A ladder lock on the right side of the vest adjusts the strap round the wearer's ribs. Your part ties that lock to the side wing of the back panel.

Measure from the start of the sewing area, along the strap's line, which rises forward at 20°. The lock's fixed bar is at 88 mm. It is 4 mm in diameter, 27 mm wide between the rails, and its centre stands 4.8 mm off the mesh. The wing is 54 mm high, with 10 mm of binding along each edge. Between about 22 and 83 mm it curves round the ribs at a radius of 60 mm.

Size the part for the side's full hard pull of 300 N. The lock must be free to tilt when the wearer adjusts it. The suit is used in rain and washed. 3,000 a year, right-hand side only.

A loop of webbing lets the lock tilt, follows the ribs and needs no hardware. I use 25 × 1.2 mm polyester webbing: it fits the 27 mm window, and the 34 mm of flat mesh between the bindings.

The lower ply lies on the wing from 0 to 79 mm, then rises round the lock's bar. The upper ply comes back from 79 to 41 mm. That gives two separate sewing lengths of 38 mm: the root on the panel, and the lap that closes the loop. They don't overlap, so no seam has to go through both.

At 300 N each ply of the loop takes 150 N, and that is what the lap's seam has to hold. The strip is cut straight from the coil with a hot knife, which keeps the ends from fraying.

The part in build123d (millimetres):

```python
"""Right girth anchor."""

import functools
import math
from build123d import *

BINDING = 1.5
WEB, WEB_W = 1.2, 25  # webbing
PLY = WEB + 0.1  # from one layer of webbing to the next
SEAM = 10
TACK = 38  # sewn length of a loaded end
EASY_BEND, TIGHT_BEND = 6, 2  # radii of a strap's middle layer
VEE = 19  # each arm from the spine
ARM_ROLLS = [(125, 0, 9, 300), (264, 0, 16, 90), (368, 5, 115, 55)]  # s, slant, angle, radius
ARM_HALF = 33
FRONT_HALF, FRONT_BEND, FRONT_R, FRONT_RUN = 15, 18, 60, 100  # the same at the breastbone and at the belly
RIBS = [(55, 60, 48), (35, 60, 48), (35, 50, 30), (37, 38, FRONT_RUN), (FRONT_BEND, FRONT_R, 0)]  # angle, radius, flat
GIRTH_AT, GIRTH_RISE = (66, -20), 20  # the line of the girth strap, and the lengths along it
GIRTH_LOCK = 88
NECK_S, NECK_DIP = 366, 4
BAR_Z = 3.3
BAR_WRAP = BAR_Z - WEB / 2


class Flat:
    """A flat stretch of the surface that the cloth lies on, and the rolls that lead on from it."""

    def __init__(self, place=Location()):
        self.place, self.rolls = place, []

    def roll(self, x, y, heading, angle, radius, origin=Location()):
        """A roll that starts at (x, y) from origin, square to heading. A negative angle curves round the body."""
        self.rolls.append(Roll(self, origin * Pos(x, y) * Rot(0, 0, heading), angle, radius))
        return self.rolls[-1]

    def around(self, axle, angle):
        """A roll about the y axis of axle."""
        local = self.place.inverse() * axle
        centre, along = local.position, local.y_axis.direction
        heading = math.degrees(math.atan(-along.X / along.Y))
        return self.roll(centre.X, centre.Y, heading, angle, abs(centre.Z))

    def onto(self, place, radius):
        """The roll that leads from this flat into the plane of place."""
        plane = Plane(self.place.inverse() * place)
        normal = plane.z_dir
        angle, reach = math.acos(normal.Z), plane.origin.dot(normal) / math.hypot(normal.X, normal.Y)
        heading = math.degrees(math.atan2(normal.Y, normal.X))
        return self.roll(*polar(reach - radius * math.tan(angle / 2), heading), heading, -math.degrees(angle), radius)

    def under(self, x, y=0):
        """The flat or roll that a point of the pattern lies on."""
        roll = max(self.rolls, key=lambda r: r.past(x, y), default=None)
        if roll is None or roll.past(x, y) <= 0:
            return self
        return roll if roll.past(x, y) < roll.width else roll.after.under(x, y)

    def point(self, x, y, z):
        return (self.place * Pos(x, y, z)).position

    def frame(self, x, y, z):
        return self.place * Pos(x, y, z)

    def at(self, x, y=0, z=0, heading=0):
        """The place of a point of the pattern, as worn."""
        return self.under(x, y).frame(x, y, z) * Rot(0, 0, heading)

    def chain(self):
        """The rolls that follow one another from here."""
        return [self.rolls[0], *self.rolls[0].after.chain()] if self.rolls else []


class Roll:
    """A stretch of the surface that curves one way, about its axle."""

    def __init__(self, flat, line, angle, radius):
        self.line, self.angle, self.radius = Plane(line), angle, math.copysign(radius, angle)
        self.width = math.radians(angle) * self.radius
        self.axle = flat.place * line * Pos(0, 0, self.radius)
        self.after = Flat(self.turned(self.width))

    def past(self, x, y):
        return (Vector(x, y) - self.line.origin).dot(self.line.x_dir)

    def turned(self, run):
        return self.axle * Rot(0, -math.degrees(run / self.radius), 0) * Pos(-run, 0, -self.radius) * self.line.location.inverse()

    def frame(self, x, y, z):
        return self.turned(self.past(x, y)) * Pos(x, y, z)

    def point(self, x, y, z):
        return self.frame(x, y, z).position

    def border(self, run):
        """The plane square to the pattern, run past the start of the roll."""
        return Plane(self.line.origin + self.line.x_dir * run, z_dir=self.line.x_dir)


def polar(length, heading):
    return length * math.cos(math.radians(heading)), length * math.sin(math.radians(heading))


def side_of(faces, plane):
    """What lies of the faces ahead of the plane."""
    kept = []
    for face in faces:
        box = plane.to_local_coords(face).bounding_box()
        if box.max.Z > 1e-3:
            kept += [face] if box.min.Z > -1e-3 else split(face, plane, mode=Mode.PRIVATE).faces()
    return kept


def cells(faces, flat):
    """The pattern, divided among the flats and rolls."""
    found, rest = [], faces
    for roll in flat.rolls:
        rest, ahead = side_of(rest, -roll.border(0)), side_of(faces, roll.border(0))
        for other in flat.rolls:
            if other is not roll:
                between = roll.line.x_dir - other.line.x_dir
                ahead = side_of(ahead, Plane(between * ((other.past(0, 0) - roll.past(0, 0)) / between.dot(between)), z_dir=between))
        found += [(face, roll) for face in side_of(ahead, -roll.border(roll.width))]
        found += cells(side_of(ahead, roll.border(roll.width)), roll.after) if ahead else []
    return found + [(face, flat) for face in rest]


def laid(edge, zone, z):
    """An edge of the pattern, as worn."""
    if isinstance(zone, Flat):
        return edge.moved(zone.place * Pos(0, 0, z))
    straight, slant = edge.geom_type == GeomType.LINE, abs((edge % 0).dot(zone.line.x_dir))
    steps = 1 if straight and slant < 1e-7 else 2 if straight and slant > 1 - 1e-12 else 12
    points = [zone.point(p.X, p.Y, z) for p in edge.positions([k / steps for k in range(steps + 1)])]
    if steps < 3:
        return Edge.make_line(*points) if steps == 1 else Edge.make_three_point_arc(*points)
    return Edge.make_spline(points, parameters=list(range(steps + 1)))


def skin(face, zone, z):
    """A cell of the pattern, as worn."""
    if isinstance(zone, Flat):
        return face.moved(zone.place * Pos(0, 0, z))
    arc = [(zone.axle * Rot(0, k - zone.angle / 2, 0) * Pos(0, 0, z - zone.radius)).position for k in (-150, 0, 150)]
    drum = Face.extrude(Edge.make_three_point_arc(*arc), zone.axle.y_axis.direction)
    wires = [Wire([laid(edge, zone, z) for edge in wire.edges()]) for wire in face.wires()]
    return Face(drum.wrapped.EmptyCopied()).make_holes(wires)


def drape(pattern, lay, level, thickness):
    """The solid of a flat pattern as it lies on lay, with its inner face at level."""
    divided = cells(pattern.faces(), lay)
    edges = [(edge, zone, edge @ 0.5) for face, zone in divided for edge in face.edges()]
    faces = [skin(face, zone, z) for face, zone in divided for z in (level, level + thickness)]
    for edge, zone, middle in edges:
        if sum((middle - other).length < 1e-4 for *_, other in edges) == 1:
            faces.append(Face.make_surface_from_curves(laid(edge, zone, level), laid(edge, zone, level + thickness)))
    return Solid(Shell(faces))


def ring(flat, side, start, *steps):
    """Rolls round a limb from x = start, each as (angle, radius, the flat after it). Gives the rolls."""
    rolls = []
    for angle, radius, run in steps:
        rolls.append(flat.roll(side * start, 0, 90 - 90 * side, -angle, radius))
        flat, start = rolls[-1].after, start + rolls[-1].width + run
    return rolls


def track(origin, rolls=()):
    """The surface as a straight strap meets it that sets out from origin along x. It has coordinates of its own."""
    lay = flat = Flat()
    lay.origin = origin
    for roll in rolls:
        flat = flat.around(origin.inverse() * roll.axle, roll.angle).after
    return lay


def bar(place, x, z, radius=0):
    return [(place * Pos(x, 0, z), radius)]


def lie(lay, start, end, level, thickness=WEB):
    """Stations of a strap that lies on a track from start to end, its inner face at level."""
    z, way = level + thickness / 2, 1 if end > start else -1
    rolls = [r for r in lay.chain() if r.past(max(start, end), 0) > 0 and r.past(min(start, end), 0) < r.width]
    first, last = ((lay.at(x, 0, z), 0 if isinstance(lay.under(x), Flat) else None) for x in (start, end))
    return [first, *[(r.axle * Pos(0, r.line.to_local_coords(Vector(span(r)[0], 0)).Y, 0), way * (r.radius - z)) for r in rolls[::way]], last]


def thread(stations):
    """The lay and the cut length of a strap that is drawn taut along its stations."""
    stations = [(place, radius or 0) for k, (place, radius) in enumerate(stations) if radius is not None or k in (0, len(stations) - 1)]
    lay = flat = Flat(stations[0][0])
    for k, ((place, radius), (ahead, next_radius)) in enumerate(zip(stations, stations[1:])):
        here, there = flat.place.inverse() * place, flat.place.inverse() * ahead
        step = there.position - here.position
        run = step.dot(here.y_axis.direction.cross(Vector(0, 0, 1))) * math.copysign(1, here.y_axis.direction.Y) if radius else step.X
        offset = (next_radius - here.position.Z * bool(radius)) / math.hypot(run, step.Z)
        angle = (math.degrees(math.atan2(step.Z, run) - math.asin(max(-1, min(1, offset)))) + 180) % 360 - 180
        if k == 0:
            flat.place = place * Rot(0, -angle, 0)
        elif radius:
            flat = flat.around(place, angle % math.copysign(360, radius)).after
        elif abs(angle) > 0.1:
            bend = EASY_BEND if abs(angle) < 30 else TIGHT_BEND
            flat = flat.roll(here.position.X - bend * math.tan(math.radians(abs(angle) / 2)), 0, 0, angle, bend).after
    return lay, (flat.place.inverse() * stations[-1][0]).position.X


def webbing(stations, width=WEB_W, thickness=WEB):
    """A straight length of webbing, threaded along its stations."""
    lay, length = thread(stations)
    with BuildSketch(mode=Mode.PRIVATE) as cut:
        Rectangle(length, width, align=(Align.MIN, Align.CENTER))
    return drape(cut.sketch, lay, -thickness / 2, thickness)


def both_sides(corners):
    """The corners of a symmetric pattern, from those of its right half."""
    return corners + [(-x, y, radius) for x, y, radius in corners[::-1] if x]


def reach(steps):
    """How far across and how deep a run of rolls (angle, radius, flat) goes."""
    across = deep = long = turned = 0
    for angle, radius, run in steps:
        before, turned = turned, turned + math.radians(angle)
        across += radius * (math.sin(turned) - math.sin(before)) + run * math.cos(turned)
        deep += radius * (math.cos(before) - math.cos(turned)) + run * math.sin(turned)
        long += radius * math.radians(angle) + run
    return across, deep, long


def girdle(lay, steps):
    """Closes lay round the trunk on both sides. Gives the right side's rolls, and x of the middle of the front."""
    across, _, long = reach(steps)
    ring(lay, -1, FRONT_HALF - across, *steps)
    return ring(lay, 1, FRONT_HALF - across, *steps), 2 * FRONT_HALF - across + long


def span(roll):
    """Where the middle line of a track enters and leaves a roll."""
    return [(run - roll.past(0, 0)) / roll.line.x_dir.X for run in (0, roll.width)]


def on_arm(s, out=0):
    """A point of the vest's pattern, s up the right arm and out from its middle line."""
    return tuple(Vector(s, -out).rotate(Axis.Z, 90 - VEE))[:2]


def shoulder(lay, side):
    rolls = []
    for s, slant, angle, radius in ARM_ROLLS:
        rolls.append(lay.roll(*polar(s, 90 - side * VEE), 90 - side * (VEE - slant), -angle, radius))
        lay = rolls[-1].after
    return rolls


VEST = Flat()
SHOULDER_ROLLS = shoulder(VEST, 1)
RIB_ROLLS, BREASTBONE = girdle(VEST, RIBS)
GIRTH = track(Pos(GIRTH_AT) * Rot(0, 0, GIRTH_RISE), RIB_ROLLS[:-1])
GIRTH_BUCKLE = GIRTH.at(GIRTH_LOCK, 0, BINDING)


def centre():
    """The lay and the pattern of the mesh between the arms, which is caught under their inner edges."""
    lay = flat = Flat()
    for roll in SHOULDER_ROLLS[:2]:
        seam = roll.after.frame(*on_arm(NECK_S, SEAM - ARM_HALF), 0) * Rot(0, 0, 90 - VEE)
        flat = flat.onto(Plane(seam.position, x_dir=(1, 0, 0), z_dir=Vector(1, 0, 0).cross(seam.x_axis.direction)).location, -roll.radius).after
    x, y, _ = (flat.place.inverse() * seam).position
    return lay, both_sides([(0, (ARM_HALF - SEAM) / math.sin(math.radians(VEE)), 6), (x, y, 2), (0, y - NECK_DIP, 220)])


@functools.cache
def make_right_girth_anchor():
    with BuildPart() as anchor:
        add(webbing(lie(GIRTH, 0, GIRTH_LOCK - 9, 0) + bar(GIRTH_BUCKLE, 0, BAR_Z, BAR_WRAP) + lie(GIRTH, GIRTH_LOCK - 9, GIRTH_LOCK - 9 - TACK, PLY + 0.2)))
    return anchor.part


result = make_right_girth_anchor()
```
